A locking pin slides out from under the transfer car's deck and into a socket on the lane. Your part guides it. The pin is 19.94 mm in diameter and moves 60 mm at 30 mm/s, a few dozen times an hour. The deck's flat underside is 30 mm above the pin's axis; it is 8 mm steel and can be tapped where you like. Nothing may hang more than 32 mm below the axis. Along the pin there is room from 686 to 838 mm from the car's middle, and the socket's plate is centred at 867 mm. While the pin draws the car into line, the socket pushes it sideways with 2.2 kN. There is damp and grit, and nobody will grease it. Build quantity is 80 a year.

Side load on an overhanging pin asks for a long bore close to the socket. I make the guide 60 mm long and put its front face at 832 mm, 35 mm from the socket plate. If a third of the length bears at each end, the two forces act 40 mm apart, the front one 45 mm from the socket plate. The front one is then 2.2 × 85 / 40 = 4.7 kN, and on 20 × 20 mm the pressure is about 12 MPa.

Straight in the cast iron body, the pin wouldn't last. Cast iron is a bearing for about 1 MPa with oil; here it would get 12 MPa dry, and the damp would rust it. So I bore the body to 28 mm H7 for two bronze bushes with graphite plugs, 20 × 28 × 30 mm, pressed in end to end. They bear about 25 MPa without grease, and 8 mm of iron is left under them. Continuously cast bar is sound throughout, and sawing gives the block.

The block is 80 mm wide and 52 mm high, which puts its underside 22 mm below the axis. The bushes must measure 20 mm inside once they are pressed in, for 0.06 mm of play. Four 9 mm holes at 56 × 36 mm pass M8 screws up into the deck, on both sides of the bore. Drilling and reaming are done on the mill.

The part in build123d (millimetres):

```python
"""Lock guide. Its bore is the Z axis, and the face against the deck is at +Y. The origin is at the middle of its length, 802 mm from the car's middle."""

from build123d import *

CLEAR = {3: 3.4, 4: 4.5, 5: 5.5, 6: 6.6, 8: 9, 10: 11, 12: 13.5, 14: 16, 16: 17.5}
DECK = 190
TOP_T = 8
UNDER_DECK = DECK - TOP_T
BEAM = (100, 60, 5)  # box sections under the deck
BEAM_Z = UNDER_DECK - BEAM[1] / 2
LOCK_BUSH = (20, 28, 30)  # bore, outside, length: two bronze bushes with graphite plugs, pressed in end to end
GUIDE = (80, 52, 60)
GUIDE_SCREWS = (56, 36)


def block(x, y, z, mode=Mode.ADD):
    """A box between two limits on each axis; a single number is a size about the middle."""
    x, y, z = [v if isinstance(v, tuple) else (-v / 2, v / 2) for v in (x, y, z)]
    with Locations((sum(x) / 2, sum(y) / 2, sum(z) / 2)):
        Box(x[1] - x[0], y[1] - y[0], z[1] - z[0], mode=mode)


def rod(d, start, end, mode=Mode.ADD):
    way = Vector(end) - Vector(start)
    with Locations(Plane(start, z_dir=way)):
        Cylinder(d / 2, way.length, align=(Align.CENTER, Align.CENTER, Align.MIN), mode=mode)


def bore(d, start, end):
    rod(d, start, end, Mode.SUBTRACT)


def grid(size, about=(0, 0)):
    """The four corners of a hole pattern."""
    return [(about[0] + i * size[0] / 2, about[1] + j * size[1] / 2) for i in (-1, 1) for j in (-1, 1)]


top = UNDER_DECK - BEAM_Z
with BuildPart() as piece:
    block(GUIDE[0], (top - GUIDE[1], top), GUIDE[2])
    bore(LOCK_BUSH[1], (0, 0, -GUIDE[2]), (0, 0, GUIDE[2]))  # H7
    for x, z in grid(GUIDE_SCREWS):
        bore(CLEAR[8], (x, -top, z), (x, top, z))

result = piece.part
```
